A tapered bronze gib takes up the play between a grinder's saddle and its column way. It slopes 1 in 100 and is pushed down into its slot from above. This part sets how deep it goes, and is what the fitter alters when the way has worn.

The gib's head overhangs the saddle's flat top, and its underside is 15 mm above that top when new. An M12 screw, 55 mm long, passes down through the 20 mm thick head and the spacer, and 20 mm into the saddle, whose tapped hole is 25 mm deep. Round the screw's axis there is 20 mm of room to the head's outer edge and 24 mm to the gib's body.

A fully tightened M12 clamps with about 40 kN. The saddle is cast iron, so neither it nor the bronze should be dented. The place is oily, with some coolant and grit. Each machine has two gibs: six spacers a year.

The spacer is a plain ring round the screw, because its length is all that matters and a fitter must be able to shorten it squarely. It is turned from C45 bar and faced on both ends.

- **Length 15 mm:** this fills the gap under the head of a new gib. On a slope of 1 in 100, each millimetre taken off lets the gib down far enough to close 0.01 mm of play. 0.05 mm of wear thus costs 5 mm and still leaves a ring of 10. The screw would then reach 25 mm into the saddle, to the very bottom of its hole, and could jam there before it clamps the gib. The fitter must therefore take as much off the screw's tip as off the ring.
- **Bore 13.5 mm:** it slips over the M12 screw.
- **Outside 27 mm:** this stays well inside the room round the screw. The end faces measure π/4 × (27² − 13.5²) = 429 mm², so 40 kN presses on bronze and iron with 93 MPa.

With the screw tight on a solid ring, the gib can neither work deeper and jam the slide nor lift out.

CAD program (CadQuery, mm):

```python
"""Gib spacer."""

import cadquery as cq

GIB_SPACER = 15
METRIC = {6: (6.6, 1, 10, 5, 10, 4), 8: (9, 1.25, 13, 6, 13, 5.3), 10: (11, 1.5, 16, 8, 16, 6.4), 12: (13.5, 1.75, 18, 10, 18, 7.5),
          16: (17.5, 2, 24, 14, 24, 10), 20: (22, 2.5, 30, 17, 30, 12.5), 24: (26, 3, 36, 19, 36, 15), 30: (33, 3.5, 45, 22, 46, 18.7),
          36: (39, 4, 54, 27, 55, 22.5)}


spacer = cq.Workplane("XY").circle(27 / 2).circle(METRIC[12][0] / 2).extrude(GIB_SPACER)

result = spacer
```
